When a handling slide of 11 kg runs away at 1.5 m/s, a polyurethane buffer, 20 mm in diameter with an M5 stud 8 mm long, stops it in about 9 mm; this piece backs the buffer. It sits on an upright plate with two countersunk M5 holes, screwed from the plate's far side, 22 and 42 mm behind the buffer's seat, and holds the buffer's axis 12 mm off the plate. Between a guide block and a motor there is a channel 24 mm wide, and the moving slide passes 24 mm from the plate. The annual need is 96.

The slide brings 0.5 x 11 x 1.5² = 12 J. Over 9 mm that is a mean of 1.4 kN and perhaps 2.7 kN at the end of the stroke, 12 mm above the plate: about 32 N m that tries to tip the block backward.

So the block is long rather than tall. It is 50 mm of aluminium bar, 20 mm wide and 22 mm high, which backs the buffer's whole face and leaves 2 mm to the slide. Tipping about its rear edge, the front screw takes roughly 1.1 kN. Friction under two M5 doesn't hold the full push; the screws carry the rest in shear.

Bar of 20 x 22 isn't a stock size, so a 25 x 20 bar is milled down to 22; left at 25 it would foul the slide. Sawing, that one cut, tapping three M5 and anodising is all the work. The base threads are 11 mm deep and the buffer's 10 mm, all blind, and the buffer's hole ends about 6 mm short of the nearer base screw.

CAD program (CadQuery, mm):

```python
"""Reach stop. It lies on the upright plate at z = 0, z pointing away from the plate; x = 0 is its middle and x = 25 the buffer's seat."""

import cadquery as cq

BUFFER = (20, 30, 12)
REACH_STOP, REACH_STOP_SCREWS = (50, 20, 22), [(-17, 0), (3, 0)]
PITCH = {3: 0.5, 4: 0.7, 5: 0.8, 6: 1, 8: 1.25, 10: 1.5, 12: 1.75, 18: 1, 20: 2.5}
TAP_DRILL = {3: 2.5, 4: 3.3, 5: 4.2, 6: 5, 8: 6.8, 10: 8.5, 12: 10.2, 18: 17, 20: 17.5}


def tapped(size, depth):
    """A blind tapped hole from the origin up along Z. Threads stand at their major diameter."""
    d = TAP_DRILL[size]
    end = depth + 3 * PITCH[size]
    profile = [(0, 0), (size / 2, 0), (size / 2, depth), (d / 2, depth), (d / 2, end), (0, end + 0.3 * d)]
    return cq.Workplane("XZ").polyline(profile).close().revolve(360, (0, 0), (0, 1))


result = cq.Workplane("XY").box(*REACH_STOP, centered=(True, True, False))
result = result.cut(tapped(5, 10).rotate((0, 0, 0), (0, 1, 0), -90).translate((REACH_STOP[0] / 2, 0, BUFFER[2])))
for x, y in REACH_STOP_SCREWS:
    result = result.cut(tapped(5, 11).translate((x, y, 0)))
```
